Six posts hold the top plate of a quadcopter 23 mm above its deck, which makes 3,000 posts a year. Please design one post for all six places.

Measured from the post's foot on its axis: the deck's face is at 0 and the top plate's at 23 mm. An M3 screw enters from below by 4.5 to 5 mm and another from above by 5 to 6 mm, depending on the place. At the tail, the plates end 4.3 mm from the axis.

The battery presses on the top plate with 45 N at full throttle. Assume one post takes it all. Soft mouldings are pushed over two of the posts from above and hold by stretch, so the outside must be smooth. They will be sized to your diameter. The posts stand in the open, in damp and dust.

Three thousand identical round posts suit bar turning, in 6061-T6 aluminium, anodised against the damp.

The diameter is 5 mm. That leaves 1 mm of wall round an M3 thread and stays inside the plates' edge at the tail. Compression is no issue: 45 N on 12.6 mm² of threaded section is 3.6 MPa.

A 2.5 mm hole runs right through, and each end is tapped 7.5 mm deep. The longest screw enters 6 mm, so none bottoms. The shortest still has 4.5 mm, or one and a half diameters. Both ends are alike, so the post can't be fitted upside down.

The outside is a plain cylinder with 0.2 mm end chamfers, over which the soft pieces slide. Without flats there is nothing for a spanner, so the post relies on friction at its seated foot while the top screw is driven.

CAD program (build123d, mm):

```python
"""Standoff."""

from build123d import *

M3 = 3
M3_CORE = 2.5
STANDOFF_H = 23
STANDOFF_D, STANDOFF_THREAD, POST_CHAMFER = 5, 7.5, 0.2
ON_FLOOR = (Align.CENTER, Align.CENTER, Align.MIN)
diameter = STANDOFF_D
length = STANDOFF_H
thread = M3
core = M3_CORE
depth = STANDOFF_THREAD

with BuildPart() as part:
    Cylinder(diameter / 2, length, align=ON_FLOOR)
    Hole(core / 2)
    with Locations((0, 0, 0), (0, 0, length - depth)):
        Cylinder(thread / 2, depth, align=ON_FLOOR, mode=Mode.SUBTRACT)
    ends = part.edges().filter_by(GeomType.CIRCLE).group_by(Axis.Z)
    chamfer(ends[0] + ends[-1], POST_CHAMFER)

result = part.part
```
